A farm robot's plastic shell has an eye-shaped opening on its left, lit by a row of LEDs beneath. This window closes it from inside and should glow evenly.

Datum: outer face of the shell's flat deck, on the robot's centreline, midway between the front and rear axles; x to the left, y rearward.

- The opening's corners, before rounding: (21, -84), (70, -73), (104, -60), (127, -74), (98, -118), (25, -144).
- The shell is 2.35 mm thick and domed there. The dome's outer foot is a smooth oval through (0, -164), (75, -148), (123, -114), (143, -58), (138, 0), (112, 76), (62, 148), (0, 180), mirrored in x.
- At heights of 4, 9, 14.5, 20 and 23.3 mm, the oval shrinks to 0.94, 0.85, 0.7, 0.5 and 0.3 of its size about (0, -15).
- Inside, the dome's foot is rounded.
- A ridge runs along the middle of the dome.
- Hose water, ammonia, knocks. 150 a year.

The window must follow a double curve closely enough to be glued, so I form it from sheet and trim it. The sheet is opal impact-modified acrylic, which spreads the light of the separate LEDs and resists dilute ammonia. Polycarbonate would stand knocks better, but ammonia in damp air breaks it down until it turns brittle and cracks. The acrylic I chose is tougher than plain acrylic, though less tough than polycarbonate. The finished wall is 1.6 mm.

Its outer face follows the inside of the dome with 0.12 mm left for the adhesive. Towards the dome's foot the gap grows by up to 0.55 mm, because the shell is rounded there and an exact offset would touch the curve first.

The outline is a plain rectangle in plan, from x = 14 to 132 and y = -149 to -56. It laps the opening by at least 4 mm all round, which gives the glue a continuous band to seal against hose water. The inner edge stops 14 mm from the middle, beside the ridge. A straight outline is easier to trim than the eye's curve, and the shell hides it.

The model, in CadQuery:

```python
"""Left eye lens, formed from opal impact-modified acrylic sheet."""

import math
import cadquery as cq

SHELL_WALL = 2.35
SHELL_FLAT = (348, 456)  # the flat of the shell around the crown
CHEEK_SKIRT = 38
CROWN_PLAN = [(0, -164), (75, -148), (123, -114), (143, -58), (138, 0), (112, 76), (62, 148), (0, 180)]
CROWN_APEX = (0, -15)
CROWN_RISE = [(1.06, -3), (1, 0), (0.94, 4), (0.85, 9), (0.7, 14.5), (0.5, 20), (0.3, 23.3), (0.12, 24.7)]  # share of the plan, height
LENS_PATCH = (14, 132, -149, -56)  # x0, x1, y0, y1 of the laps
LENS_WALL, BOND_LINE, LENS_RELIEF = 1.6, 0.12, 0.55  # the bond is thicker at the crown's foot, where the shell's inside is rounded


def both_sides(half):
    """The whole of an outline that is symmetric about the zero of its first axis."""
    return [*half, *((-p[0], *p[1:]) for p in reversed(half) if p[0])]


def egg(half, z, share=1.0, grow=0.0, about=(0, 0)):
    """A smooth closed section at height z: the plan scaled about a point, then grown all round."""
    whole = both_sides(half)
    plan = [cq.Vector(about) + (cq.Vector(p) - cq.Vector(about)) * share for p in whole]
    out = [(b - a).cross(cq.Vector(0, 0, 1)).normalized() for a, b in zip(plan[-1:] + plan, plan[1:] + plan[:1])]
    spans = [math.dist(a, b) for a, b in zip(whole, whole[1:] + whole[:1])]
    points = [p + n * grow + cq.Vector(0, 0, z) for p, n in zip(plan, out)]
    edge = cq.Edge.makeSpline(points, periodic=True, parameters=[sum(spans[:k]) for k in range(len(spans) + 1)])
    return cq.Wire.assembleEdges([edge])


def crown(inset, relief=0):
    """The oval crown, or the same surface inset further in, and by relief more at its foot."""
    reach = max(x for x, _ in CROWN_PLAN)
    rows = [CROWN_RISE[0], *CROWN_RISE, CROWN_RISE[-1]]
    slopes = [math.atan((c[1] - a[1]) / ((a[0] - c[0]) * reach)) for a, c in zip(rows, rows[2:])]
    depths = [inset + relief * min(share, 1) ** 8 for share, _ in CROWN_RISE]
    sections = [
        egg(CROWN_PLAN, z - deep * math.cos(a), share, -deep * math.sin(a), CROWN_APEX)
        for (share, z), a, deep in zip(CROWN_RISE, slopes, depths)
    ]
    return cq.Workplane(obj=cq.Solid.makeLoft(sections))


def lens_body(inset=0.0):
    """The lenses follow the crown from inside, one bond line below it."""
    depth = SHELL_WALL + BOND_LINE + inset
    return (
        cq.Workplane("XY", origin=(0, 0, -CHEEK_SKIRT))
        .rect(*SHELL_FLAT)
        .extrude(CHEEK_SKIRT - depth - LENS_RELIEF)
        .union(crown(depth, LENS_RELIEF))
    )


x0, x1, y0, y1 = LENS_PATCH

result = (
    cq.Workplane("XY", origin=((x0 + x1) / 2, (y0 + y1) / 2, 0))
    .rect(x1 - x0, y1 - y0)
    .extrude(30, both=True)
    .intersect(lens_body())
    .cut(lens_body(LENS_WALL))
)
```
